The shell of a mower floats on four upright rubber posts, and this piece joins the top of each post to the shell. Measured from the post's top face, the post is 20 mm across and ends in a hexagon 17 mm across flats and 2 mm high, with an M5 thread 10 mm deep. Two shell bosses for 4.2 mm tapping screws stand 17 mm either side of the axis, their faces 3 mm above the datum. At the two rear posts a fixed cup, 33.8 mm wide inside, has its rim 9 mm below the datum; there the piece must end the shell's sideways travel at 5 mm. Lifting the mower by its shell pulls 27 N on each post, twice that in a jerk. It works outdoors; 80,000 a year.

The piece is a small bridge: the post pulls at its middle and the shell holds its ends. A 3 mm plate, 24 mm wide at the middle and 45 mm long, sees 54 × 34 / 4 = 460 N mm in a jerk. Across the central hole that is about 17 MPa, low for injection-moulded PA6-GF30.

A collar hangs 14 mm down round the post, so it dips 5 mm into the rear cup. At 23.8 mm across it leaves 5 mm to the cup's wall on either side and takes the stop's knock in place of the rubber. One shape serves all four posts.

A hexagonal recess with 0.2 mm of play and a lead-in keeps the post from twisting while its M5 screw is tightened. The holes are 5.5 mm in the middle and 4.6 mm at the ends. The mould parts under the plate.

The model, in CadQuery:

```python
"""Post cap."""

import math
import cadquery as cq

POST_D = 20
POST_HEX = 17
HEX_H = 2
CAP_T = 3
CAP_REACH = 17
CAP_COLLAR = 14


def hexagon(flats):
    """The diameter over corners of a hexagon."""
    return 2 * flats / math.sqrt(3)


# A ring that holds a post's hexagon against turning, with a lead-in.
socket = (
    cq.Workplane("XY", origin=(0, 0, -HEX_H))
    .polygon(6, hexagon(POST_HEX + 0.2 + 2 * 0.15 * HEX_H))
    .workplane(offset=HEX_H)
    .polygon(6, hexagon(POST_HEX + 0.2))
    .loft(ruled=True)
)
hex_key = cq.Workplane("XY").circle(POST_D / 2 + 1).extrude(-(HEX_H - 0.2)).cut(socket)

collar = (
    cq.Workplane("XZ")
    .polyline([
        (POST_D / 2 + 0.15, 0),
        (POST_D / 2 + 2, 0),
        (POST_D / 2 + 1.85, -CAP_COLLAR),
        (POST_D / 2 + 0.4, -CAP_COLLAR),
    ])
    .close()
    .revolve(360, (0, 0, 0), (0, 1, 0))
)

holes = (
    cq.Workplane("XY", origin=(0, 0, -1))
    .pushPoints([(CAP_REACH, 0), (-CAP_REACH, 0)])
    .circle(4.6 / 2)
    .extrude(CAP_T + 2)
    .union(cq.Workplane("XY", origin=(0, 0, -1)).circle(5.5 / 2).extrude(CAP_T + 2))
)

cap = (
    cq.Workplane("XY")
    .slot2D(2 * CAP_REACH + 11, 11)
    .extrude(CAP_T)
    .union(cq.Workplane("XY").circle(POST_D / 2 + 2).extrude(CAP_T))
    .union(collar)
    .union(hex_key)
    .cut(holes)
)

result = cap
```
